A folding mast is locked by a clamp screw with a hexagon head, 22.2 mm across flats. A cross hole of 9.5 mm runs through the head from flat to flat. You're designing the bar that goes in it, so that the screw can be turned by hand without a spanner.

Tightening takes 4.5 N m, and the hand should need no more than about 60 N. Allow for someone leaning on the end with 300 N. A fixed tube passes the screw: its nearest side is 20.7 mm from the screw's axis, in the bar's plane of turning. The bar must still be able to work the screw through full turns. It must never drop out on the track, and should work easily with wet gloves. Outdoor use; 200 a year.

A fixed bar long enough for the torque would hit the tube, so this one slides through the head. Its short end passes the tube, then the bar is pushed across for the next stroke.

It is 88 mm long under its head. Slid fully out, its end is 77 mm from the screw's axis: 4.5 N m / 0.077 m = 58 N. At 9.3 mm diameter it has 0.2 mm of play in the hole and slides freely.

One end has a turned head of 11 mm, which can't enter the hole. The other has a 3 mm cross hole, 5 mm from the tip, for a spring pin put in after the bar. The short ends reach about 14 and 18 mm from the axis, so both clear the tube.

Leaning with 300 N gives 300 × 66 mm / 79 mm³ = 250 MPa at the hexagon's face. Hence 42CrMo4, turned and zinc plated.

The part in build123d (millimetres):

```python
"""Tommy bar."""

from typing import NamedTuple
from build123d import *

SPRING_PIN_D = 3
TOMMY_L = 88
TOMMY_D = 9.3
X, Y, Z = Vector(1, 0, 0), Vector(0, 1, 0), Vector(0, 0, 1)
ON = (Align.CENTER, Align.CENTER, Align.MIN)


def at(origin, z=Z, x=None):
    return Location(Plane(origin, x_dir=x if x is not None else (Y if abs(Vector(z).X) > 0.99 else X - z * X.dot(z)), z_dir=z))


class Bore(NamedTuple):
    """A drilled hole: from where, which way, how wide and deep; a tapped one is drawn at its thread's diameter."""

    start: Vector
    way: Vector
    d: float
    depth: float
    pitch: float = 0
    reamed: bool = False


def drilled(shape, bores):
    with BuildPart() as part:
        add(shape)
        for bore in bores:
            with Locations(at(bore.start, bore.way)):
                Cylinder(bore.d / 2, bore.depth, align=ON, mode=Mode.SUBTRACT)
    return part.part


TOMMY_PIN = TOMMY_L - 5
TOMMY = [(0, -2.5), (5, -2.5), (5.5, -2), (5.5, 0), (TOMMY_D / 2, 0), (TOMMY_D / 2, TOMMY_L - 1.2), (TOMMY_D / 2 - 1.2, TOMMY_L), (0, TOMMY_L)]
TOMMY_HOLE = [Bore(Vector(TOMMY_D / 2, 0, TOMMY_PIN), -X, SPRING_PIN_D, TOMMY_D)]
profile = TOMMY
bores = TOMMY_HOLE

with BuildPart() as part:
    with BuildSketch(Plane.XZ):
        add(Face(Wire.make_polygon(profile)))
    revolve(axis=Axis.Z)

result = drilled(part.part, bores) if bores else part.part
```
